- Turns a sealing strip back on itself at the end of a linear axis and sets its slack.
- Datum: centre of the pocket's open face; x into the pocket, y across, z up.
- Pocket: 20 wide, 46.5 high, 17.5 deep, corner radius 3.2, with a round side lobe of 7 mm diameter at y = 10.
- Strip: polyurethane, 15 × 1 mm. Its two runs are 43.5 mm apart, inner face to inner face, and leave through the open face.
- A 2.9 × 19 tapping screw enters from the closed end at y = 10, z = 0, its head seated at x = 26. It must draw the guide 4 mm deeper.
- The strip slides at up to 0.3 m/s, dry, with some dust.
- Four per axis: 6,000 a year.

The strip slides here without rollers, so I want a smooth, low-friction plastic: acetal. At 6,000 a year a mould pays, and it makes the drum, cheeks and screw boss in one shot.

The drum is 43.5 mm high with 12 mm corner radii. Cheeks on both sides leave a 16 mm track for the 15 mm strip and slide in the pocket with 0.1 mm of play a side. The guide is 13.5 mm long, so 4 mm of the pocket's depth is left for take-up.

The drum is hollow with 2 mm walls, close to the cheeks' 1.9 mm, so that it cools evenly. It opens toward the frame, where the mould parts; 0.5° of draft lets both halves pull straight. A 6.4 mm boss reaches into the pocket's lobe and holds a tapered pilot, 2.2 to 2.4 mm, for the tapping screw.

The part in build123d (millimetres):

```python
"""Strip guide."""

from build123d import *

SLOT_Y = 33
LUG_Z = 46
POCKET = (20, 46.5)
POCKET_DEEP = 17.5
POCKET_R = 3.2
RETURN_Z = 2.5
LOOP_H = LUG_Z - RETURN_Z
GUIDE_R, GUIDE_WALL, GUIDE_TRACK, GUIDE_PLAY, GUIDE_SCREW_Y, GUIDE_BOSS, DRAFT = 12, 2, 16, 0.2, 43, 6.4, 0.5
TAKE_UP = 4
GUIDE_L = POCKET_DEEP - TAKE_UP
ABOVE = (Align.CENTER, Align.CENTER, Align.MIN)


def guide_drum(inset=0):
    """What the strip slides round, or the hollow inside it; it opens toward -x."""
    with BuildPart() as drum:
        with BuildSketch(Plane.XZ):
            with Locations((-1, 0)):
                RectangleRounded(2 * (GUIDE_R + 1 - inset), LOOP_H - 2 * inset, GUIDE_R - inset)
            split(bisect_by=Plane.YZ)
        extrude(amount=POCKET[0], both=True)
    return drum.part


def guide_hollow():
    with BuildPart() as hollow:
        with BuildSketch(Plane.YZ):
            RectangleRounded(GUIDE_TRACK, LOOP_H, 1)
            with Locations((GUIDE_SCREW_Y - SLOT_Y, 0)):
                Circle(GUIDE_BOSS / 2, mode=Mode.SUBTRACT)
        extrude(amount=GUIDE_R, taper=DRAFT)
        add(guide_drum(GUIDE_WALL), mode=Mode.INTERSECT)
        fillet(hollow.edges().filter_by(lambda edge: edge.center().X > 1), GUIDE_WALL / 4)
    return hollow.part


with BuildPart() as guide:
    with BuildSketch(Plane.YZ):
        RectangleRounded(POCKET[0] - GUIDE_PLAY, POCKET[1] - GUIDE_PLAY, POCKET_R)
        with Locations((GUIDE_SCREW_Y - SLOT_Y, 0)):
            Circle(GUIDE_BOSS / 2)
    extrude(amount=GUIDE_L, taper=DRAFT)
    with BuildPart(mode=Mode.SUBTRACT) as track:  # for the strip
        with BuildSketch(Plane.YZ):
            Rectangle(GUIDE_TRACK, 2 * LOOP_H)
        extrude(amount=GUIDE_L, taper=-DRAFT)
        add(guide_drum(), mode=Mode.SUBTRACT)
        beside = track.edges().filter_by_position(Axis.X, 1, GUIDE_L - 1).filter_by_position(Axis.Z, -LOOP_H / 2, LOOP_H / 2)
        fillet(beside.filter_by(lambda edge: abs(edge.center().Y) > 1), GUIDE_WALL / 4)
    add(guide_hollow(), mode=Mode.SUBTRACT)
    with Locations(Plane.YZ), Locations((GUIDE_SCREW_Y - SLOT_Y, 0)):  # pilot for a 2.9 tapping screw
        Cone(1.1, 1.2, GUIDE_L, align=ABOVE, mode=Mode.SUBTRACT)

result = guide.part
```
